Design the carrier that holds one track's rollers and front idler to the hull. Measure x from the track's middle, y from the robot's rear wall, z from the ground.

- Four roller axles: y 270, 395, 520 and 645, z 71, for rollers of radius 45 that run on the track. Ends 17 mm round, with a flat on top 7 above the axis. A roller set is 101.2 wide.
- Idler: radius 81, at y 804, z 130. On each side it slides on two 16 mm bushes, the second 60 behind, from −35 to +5.
- Hull: face at x 75; M10 bolts at y 332 and 645, z 124 and 152, and at y 790, z 160.
- Tension screw: z 138, thrusts 3.1 kN rearward at y 570; a spanner must reach it from the side.
- Sprocket: ends at y 220.5. Drive lugs pass above z 189.

One roller may carry 0.85 kN. Mud packs everywhere. 120 a year, left and right alike.

A channel open at the bottom carries the wheels between two cheeks and lets mud fall. I cut it from 4 mm S235 and bend it twice; bosses for the hull bolts and a block for the screw are welded in later. At 16 mm the boss holes at z 152 begin only 4 mm from the bend, which would pull them out of round: I cut them at 10 mm in the flat and have them bored to 16 mm after bending, before the bosses go in. The model below shows them bored.

The cheeks stand 102 mm apart inside, so a 101.2 mm roller set drops in with 0.4 mm on each side. Half a degree of error in a bend moves a cheek 0.85 mm at the axles, more than that room, so the cheeks must be set to 102 ± 0.5 mm there after welding. Its axle slots are 17.3 mm wide and open downward, and the axle's flat bears on the slot's top at z 78. The idler's slot is 16.3 mm high and long enough for both bushes and their 40 mm of travel.

The top web lies at z 172, 17 mm under the drive lugs, and ends at y 685 to let the idler slide back. An ear over the slot takes the bolt at y 790, which holds the long nose sideways. Windows give mud a way out and a spanner a way in. Both cheeks have the same cuts, so one beam fits either side.

The model, in CadQuery:

```python
"""Track beam."""

import cadquery as cq

LUG_H = 14
CARCASS = 12
IDLER_Y = 804
IDLER_Z = 130
ROLLER_R, ROLLER_Y = 45, (270, 395, 520, 645)
ROLLER_Z = LUG_H + CARCASS + ROLLER_R  # axle height: each wheel stands on the track's lugs and carcass
BEARINGS = {"6001": (12, 28, 8), "7201": (12, 32, 10), "6203": (17, 40, 12), "6204": (20, 47, 14), "6205": (25, 52, 15)}
BEAM_T, BEAM_HALF, BEAM_LOW, BEAM_TOP, BEAM_FROM, BEAM_WEB_END, BEAM_END = 4, 55, 52, 172, 230, 685, 836
BEAM_EAR_Y, CHEEK_TOP, BEAM_EAR_H = 790, 160, 18  # a bolt in an ear over the idler's slot holds the cheeks' nose against side loads
BEAM_BOLTS = [*[(y, z) for y in (332, 645) for z in (124, 152)], (BEAM_EAR_Y, CHEEK_TOP)]
BOSS_D = 24
BOSS_HOLE = 16
AXLE_FLAT = 7
BUSH_D = 16
BUSH_PITCH = 60
SLIDE_BACK = 35
SLIDE_ON = 5
TENSION_Y = 570
SPANNER_WINDOWS, SPANNER_TOP = ((502, 104), (540, 70)), 156  # rear lower corners, at the screw's head and at its lock nut


def side():
    """A workplane on the outside of the left cheek, with y and z as its axes."""
    return cq.Workplane("YZ", origin=(-BEAM_HALF, 0, 0))


def windows(width, height, radius, centres):
    """Cutters for rounded windows through both cheeks."""
    return side().pushPoints(centres).rect(width, height).extrude(2 * BEAM_HALF).edges("|X").fillet(radius)


# the bent channel, with an inside radius of BEAM_T
beam = (
    cq.Workplane("XY", origin=(0, BEAM_FROM, BEAM_LOW))
    .box(2 * BEAM_HALF, BEAM_WEB_END - BEAM_FROM, BEAM_TOP - BEAM_LOW, centered=(True, False, False))
    .edges("|Y and >Z")
    .fillet(2 * BEAM_T)
    .faces("<Z or <Y or >Y")
    .shell(-BEAM_T)
)

# the cheeks run on past the web
ear = [(BEAM_EAR_Y + y, CHEEK_TOP + z) for y, z in ((-BOSS_D / 2 - BEAM_EAR_H, 0), (-BOSS_D / 2, BEAM_EAR_H), (BOSS_D / 2, BEAM_EAR_H))]
bend_z = BEAM_TOP - 2 * BEAM_T
cheek = [(BEAM_WEB_END, bend_z), (BEAM_WEB_END + 10, bend_z), (BEAM_WEB_END + 10, CHEEK_TOP), *ear, (BEAM_END, 145), (BEAM_END, 115), (BEAM_END - 15, 100),
         (BEAM_WEB_END + 50, 100), (BEAM_WEB_END, BEAM_LOW)]
nose = side().polyline(cheek).close().extrude(BEAM_T)
beam = beam.union(nose).union(nose.mirror("YZ"))

# the axles drop in from below
beam = beam.cut(windows(BEARINGS["6203"][0] + 0.3, 40, 2, [(y, ROLLER_Z + AXLE_FLAT - 20) for y in ROLLER_Y]))

idler_slot = (
    side()
    .center(IDLER_Y - (BUSH_PITCH + SLIDE_BACK - SLIDE_ON) / 2, IDLER_Z)
    .slot2D(BUSH_PITCH + SLIDE_BACK + SLIDE_ON - 0.3 + BUSH_D + 0.3, BUSH_D + 0.3)
    .extrude(2 * BEAM_HALF)
)
beam = beam.cut(idler_slot)

# finished size: those at z 152 are cut at 10 in the flat, and bored after bending
beam = beam.cut(side().pushPoints(BEAM_BOLTS).circle(BOSS_HOLE / 2).extrude(2 * BEAM_HALF))

# mud falls out here
beam = beam.cut(windows(56, 52, 15, [(y, 126) for y in (280, 392, 464)]))

for y, z in SPANNER_WINDOWS:
    beam = beam.cut(windows(TENSION_Y - y, SPANNER_TOP - z, 6, [((y + TENSION_Y) / 2, (z + SPANNER_TOP) / 2)]))

top_holes = (
    cq.Workplane("XY", origin=(0, 0, BEAM_TOP))
    .pushPoints([(0, y) for y in (290, 380, 470)])
    .circle(30)
    .extrude(-BEAM_T)
)
beam = beam.cut(top_holes)

result = beam
```
